The underside of a laser cutter's cabinet must be closed against dust, and the cabinet's skins need something to be screwed to at the bottom. All positions are from the middle of the machine, x across and y to the rear.

- Skins: inner faces at x = ±498.5 and y = ±588.5, but at x = ±497 behind y = 537, where the rear skin's returns lie inside the side walls; corners 28.5 radius inside in front, 1.5 at the rear. Their bottom flanges, which end at x = ±460 and at y = -435 and 535, are drawn up from below by M5 screws at (-400, 0, 400; -573), (-300, 0, 300; 573) and (±483; -340, 60, 460).
- Bed ties above: M4 threads at (±405; -280, 220), (±250; -425) and (±250; 349.6).
- Four legs, 127 x 101.6 with corners of 9.5 radius, pass through at (±405; -425, 365). Foot plates of the same size, but with square corners, are already welded on.
- It is fitted from below, and nobody can hold a nut above it afterwards.
- It carries only itself, and is earthed to the bed by its M4 screws; 120 a year.

One flat sheet, with a bead of sealant, does both jobs. It is 992 x 1,172 mm of 1.52 mm DC01, laser cut and powder coated, with no folds. The seats of the M4 screw heads are masked from the powder, so that the screws earth the sheet. It stays about 2.5 mm inside the skins, 1 mm at the rear skin's returns, and the 27 mm radius of its front corners follows theirs.

The two rear corners have only 3 mm radius: the skins are nearly square there and have no flange below, so 27 mm would leave a hole about 13 mm wide open at each. The slits that remain, 1 to 3 mm wide at the sheet's corners and along the legs' faces and 6 mm at the legs' own corners, are filled with non-sag polyurethane sealant from below once the skins are on. That takes about 2.4 m of bead, which has to be cut before the sheet or the skins come off again.

Four closed windows, 131 x 105.6 mm, clear the legs' faces by 2 mm and their rounded corners by 6 mm. As the foot plates are no larger than the legs and the windows' corners have only 2 mm radius, the sheet slips up over them in one piece.

Eight 5.5 mm holes take the M4 screws into the ties. The 0.75 mm of play round each screw absorbs the error of a welded frame.

Twelve 6.4 mm holes take pressed-in M5 clinch nuts for the skins. These stay captive, so every flange screw is driven from below. The finished sheet weighs about 13 kg.

The model, in CadQuery:

```python
"""Floor sheet."""

import cadquery as cq

SHEET = 1.52
WIDE_CLEARANCE = {4: 5.5, 5: 6.6, 6: 7.6}  # in folded and welded sheet
CLINCH_HOLE = 6.4
HALF_W = 500
HALF_L = 590
SKIRT = 120
CORNER = 30
FLOOR_Z = SKIRT + SHEET
TUBE = 101.6
TUBE_W = 127
BED_X = 405
LEG_Y = (-425, 365)
PANEL_Y = 375
TIE_W = 50.8
TIE_Y = (LEG_Y[0], PANEL_Y - TIE_W / 2)
SIDES = (-1, 1)


def both(half, middle=0):
    return middle - half, middle + half


def mid(span):
    return (span[0] + span[1]) / 2


FLOOR_BOLT, HEM_BOLT = 250, 17
HEM_BOLTS = {
    "front": [(x, HEM_BOLT - HALF_L) for x in (-400, 0, 400)],
    "rear": [(x, HALF_L - HEM_BOLT) for x in (-300, 0, 300)],
    **{s: [(s * (HALF_W - HEM_BOLT), y) for y in (-340, 60, 460)] for s in SIDES},
}
SIDE_TIES = [(s * BED_X, y) for s in SIDES for y in both(FLOOR_BOLT, mid(LEG_Y))]
CROSS_TIES = [(x, y) for y in TIE_Y for x in both(FLOOR_BOLT)]
FLOOR_BOLTS = SIDE_TIES + CROSS_TIES
FLOOR_NUTS = [p for found in HEM_BOLTS.values() for p in found]

# The skins are nearly square at the rear. Sealant fills the slits at the corners and round the legs
floor = (
    cq.Workplane("XY", origin=(0, 0, FLOOR_Z))
    .box(2 * (HALF_W - 4), 2 * (HALF_L - 4), SHEET, centered=(True, True, False))
    .edges("|Z and <Y")
    .fillet(CORNER - 3)
    .edges("|Z and >Y")
    .fillet(3)
)
legs = (
    cq.Workplane("XY", origin=(0, 0, FLOOR_Z))
    .pushPoints([(x, y) for x in both(BED_X) for y in LEG_Y])
    .rect(TUBE_W + 4, TUBE + 4)
    .extrude(SHEET)
    .edges("|Z")
    .fillet(2)
)
floor = (
    floor.cut(legs)
    .faces(">Z")
    .workplane(origin=(0, 0, 0))
    .pushPoints(FLOOR_BOLTS)
    .hole(WIDE_CLEARANCE[4])
    .faces(">Z")
    .workplane(origin=(0, 0, 0))
    .pushPoints(FLOOR_NUTS)
    .hole(CLINCH_HOLE)
)

result = floor
```
